A robot's fork carries a luggage box on two round tines, and each tine needs a block that holds it to the fork's plate. Two per robot, 1,200 a year.

The tine is 25 mm thick and turns a quarter turn to latch the box. It runs in two bought flanged bushes, 28 mm outside and 20 long, pressed in from either end. Its axis is 30 mm from the plate's flat face and parallel to it. The plate is 12 mm aluminium and will be drilled to suit you.

The load on one tine is 182 N, 395 mm ahead of your block's front face, square to the tine and pushing either toward the plate or away from it. It works indoors and dry. Keep it light, since it counts against the payload.

The long overhang makes this a matter of bush spacing. With a block 80 mm long the two bushes' middles are 60 mm apart. The rear one then takes 182 × 405 / 60 = 1.23 kN and the front one 1.41 kN, or 2.8 MPa on its 25 × 20 mm, an easy load for bronze.

I saw the block from 60 mm square 6061-T6 bar. Half of 60 puts the axis 30 mm from the plate without milling a face to height. A single 28 mm bore runs right through, so both bushes are in line. A bush enters at each end, where a sharp edge would scrape it, so both mouths of the bore have a chamfer of 0.5 mm at 45 degrees.

Four M8 threads in the top, 50 mm apart along the tine and 41 across, pass on either side of the bore. They leave about 6 mm of metal to it and 5.5 to the outside. They are tapped 17 mm deep, about twice their diameter. Tumbling and anodising finish it.

The model, in FreeCAD:

```python
"""Tine holder. The tine's axis is z; the block's rear face is z = 0, its front face z = 80, and the fork's plate lies on the face y = 30."""

import FreeCAD as App
import Part
from FreeCAD import Vector

LEAD_IN = 0.5
PITCH = {8: 1.25}


def grid(us, vs):
    return [(u, v) for u in us for v in vs]


TINE_Z = 48
BRIDGE_Z = 78
HOLDER_L = 80
HOLDER_W = 60
HOLDER_H = 2 * (BRIDGE_Z - TINE_Z)
HOLDER_SCREWS = grid((15, 65), (-20.5, 20.5))  # (z, x)
BUSH_D = 28
SCREW_D = 8
SCREW_DEPTH = 17


def pilot_drill(size):
    return round(size + 0.001 - PITCH[size], 1)


def bush_bore():
    """The bore through the block, with a lead-in at each end."""
    r = BUSH_D / 2
    profile = Part.makePolygon([
        Vector(0, 0, 0),
        Vector(r + LEAD_IN, 0, 0),  # gives the rear bush its lead-in
        Vector(r, 0, LEAD_IN),
        Vector(r, 0, HOLDER_L - LEAD_IN),
        Vector(r + LEAD_IN, 0, HOLDER_L),
        Vector(0, 0, HOLDER_L),
        Vector(0, 0, 0),
    ])
    return Part.Face(profile).revolve(Vector(0, 0, 0), Vector(0, 0, 1), 360)


def make_tine_holder():
    holder = Part.makeBox(HOLDER_W, HOLDER_H, HOLDER_L, Vector(-HOLDER_W / 2, -HOLDER_H / 2, 0))
    holder = holder.cut(bush_bore())

    # screws
    drill_depth = SCREW_DEPTH + 2 * PITCH[SCREW_D]
    for z, x in HOLDER_SCREWS:
        top = Vector(x, HOLDER_H / 2, z)
        holder = holder.cut(Part.makeCylinder(pilot_drill(SCREW_D) / 2, drill_depth, top, Vector(0, -1, 0)))
        holder = holder.cut(Part.makeCylinder(SCREW_D / 2, SCREW_DEPTH, top, Vector(0, -1, 0)))
    return holder


result = make_tine_holder()
Part.show(result)
```
